Inside an instrument case, four brackets hold a loaded electronics tray of about 1.8 kg clear of the floor, which lies 11 mm below the tray; at 100 cases a year that makes 400 brackets. Measured from the side wall's inner face and the tray's underside, an M3 screw comes through the wall from outside 12 mm up, and another comes down through the tray 27 mm out, where no hand can reach beneath it. The tray's edge stands 20 mm from the wall, and the air is dry.

Each bracket carries only 1.8 x 9.81 / 4 = 4.4 N. At 25 mm from the upright this puts 8 MPa in a 2 mm strip 20 mm wide, so strength decides little. Access decides the shape: both screws are driven from the far side, so the bracket itself must hold the nuts.

It is an L with one bend, laser cut from 5052-H32. The arm is 34 mm long and the upright 22 mm high. Each leg has one 4.25 mm hole, +0.08/0, for a press-in M3 nut. The nut's shank measures up to 4.22 mm, so a 4.2 mm hole could keep it out. The arm lies under the tray and, with its nut, uses 3.5 of the 11 mm there. The tray's hole keeps 7 mm to the arm's end.

The part in build123d (millimetres):

```python
"""Hanger. y = 0 is the wall's inner face; z = 0 is the arm's underside, 2 mm below the tray's underside."""

from build123d import *

WIDTH = 432
THICK = 2
BLADE = 4
RAIL_L = WIDTH - 2 * BLADE
CLINCH_HOLE = 4.25  # +0.08/0; the nut's shank measures up to 4.22
HANGER_W, HANGER_ARM, HANGER_UP, HANGER_HOLE, HANGER_PITCH = 20, 34, 22, 14, (366, 264)
HANGER_REACH = (RAIL_L - HANGER_PITCH[0]) / 2 - THICK
HANGER_LINE = [(THICK / 2, HANGER_UP), (THICK / 2, THICK / 2), (HANGER_ARM, THICK / 2)]


def holes(d, places):
    with Locations(*places):
        Hole(d / 2)


def fold(line, t, length):
    with BuildSketch(Plane.YZ) as section:
        with BuildLine():
            FilletPolyline(*line, radius=1.5 * t)
        trace(line_width=t)
    extrude(section.sketch, length / 2, both=True)


with BuildPart() as hanger:
    fold(HANGER_LINE, THICK, HANGER_W)
    holes(CLINCH_HOLE, [Pos(0, HANGER_REACH), Location((0, 0, HANGER_HOLE), (90, 0, 0))])

result = hanger.part
```
